Our buyer sells this gripper under his own name and wants a blank field to print on, 600 a year. It goes on the anodised cylinder housing, 38 mm in diameter and 21.5 mm high, measured from the joint at its lower edge. The top edge has a 0.4 mm chamfer.

The field faces 270°. A switch groove, 8.6 mm wide at its mouth, runs the full height at 210°, and nothing may hang over it or over the joint. The air fittings are on the far side.

The housing gets wiped with oily cloths and may reach 60 °C. The field must not add noticeably to the body's diameter.

Self-adhesive PET film, 0.2 mm thick, stands up to oil and 60 °C and adds only 0.2 mm if measured across the diameter, as it lies on one side. It is cut flat and bends round the housing by itself.

The field is 26 mm long and 8.4 mm high. On a 38 mm body, 26 mm covers about 78°, so the end nearest the groove stops some 2.5 mm short of its edge. Centred 14.9 mm above the joint, it leaves 2 mm of wall up to the rim's chamfer and stays well clear of the joint below.

Both ends are full half-rounds. A square corner is where a cloth starts to lift a label on a curved face, and this outline has none.

CAD program (CadQuery, mm):

```python
"""Label. An oblong of film, wrapped round the z axis and facing -y; its edge points away from the axis. z = 0 is at half its height, 14.9 mm above the joint."""

from math import cos, radians, sin, tan
import cadquery as cq

BODY_D = 38
LABEL_L = 26
LABEL_H = 8.4
LABEL_T = 0.2
BODY_R = BODY_D / 2


def polar(radius, angle):
    return (radius * cos(radians(angle)), radius * sin(radians(angle)))


radius = BODY_R + LABEL_T / 2
end = [polar(LABEL_H / 2, angle) for angle in range(-90, 91, 10)]
outlines = []
for distance in (BODY_R / 2, BODY_R + 1):
    right = [(distance * tan(((LABEL_L - LABEL_H) / 2 + along) / radius), z) for along, z in end]
    left = [(-x, -z) for x, z in right]
    outline = (
        cq.Workplane("XZ")
        .workplane(offset=distance)
        .moveTo(*right[0])
        .spline(right[1:], includeCurrent=True)
        .lineTo(*left[0])
        .spline(left[1:], includeCurrent=True)
        .close()
    )
    outlines.append(outline.val())

film = cq.Workplane("XY").circle(BODY_R + LABEL_T).circle(BODY_R).extrude(LABEL_H, both=True)
label = cq.Workplane(obj=cq.Solid.makeLoft(outlines, True)).intersect(film)

result = label
```
